Two 2 mm plates of a palm-sized quadcopter are held apart by nine identical spacers; design the spacer.

- Distance between the plates' facing surfaces: 22.0 mm.
- Each plate has a 2.2 mm hole on the spacer's axis. The M2 screws in stock reach 4 to 5 mm past the plate.
- At the tightest place a propeller tip passes 3.3 mm from the axis, and must clear the spacer by at least 1 mm.
- Fittings at the tail and sides slide over some of the spacers, and will be bored to suit.
- Worst load: a 50 N sideways knock on the lower plate, taken by one spacer alone.
- The lower plate is taken off often for repair.
- Dry indoor use. Every gram counts.
- 10,800 a year.

The knock sets the section. With both ends held, 50 N over 22 mm gives 50 × 11 = 550 N mm at each end. A 3.5 mm bar with an M2 thread in it has a section modulus of 3.8 mm³ there, so it sees about 146 MPa. 7075-T6 yields near 500 MPa and weighs about a third of steel.

At 3.5 mm across, the post leaves 1.6 mm to the blade tip. That diameter is also the drawn bar's, so the outside needs no turning: the bar is cut, faced to 22 mm, drilled and tapped.

Both ends are the same, so a post cannot go in upside down. Threads are 6 mm deep, more than the longest screw's 5 mm, and the drill goes to 7.5 mm to give the tap room. The middle 7 mm stays solid. A 0.15 mm chamfer breaks the outer edges and starts the sliding fittings.

The part in FreeCAD (millimetres):

```python
"""Post."""

import FreeCAD as App
import Part
from FreeCAD import Vector

M2 = 2.0
M2_CORE = 1.6
POST_D, POST_L, POST_THREAD, POST_DRILL = 3.5, 22.0, 6.0, 7.5
LEAD_IN = 0.15

post = Part.makeCylinder(POST_D / 2, POST_L)
post = post.makeChamfer(LEAD_IN, [e for e in post.Edges if isinstance(e.Curve, Part.Circle)])
for end, inward in ((Vector(0, 0, POST_L), Vector(0, 0, -1)), (Vector(0, 0, 0), Vector(0, 0, 1))):
    post = post.cut(Part.makeCylinder(M2 / 2, POST_THREAD, end, inward))
    post = post.cut(Part.makeCylinder(M2_CORE / 2, POST_DRILL, end, inward))

result = post
Part.show(result)
```
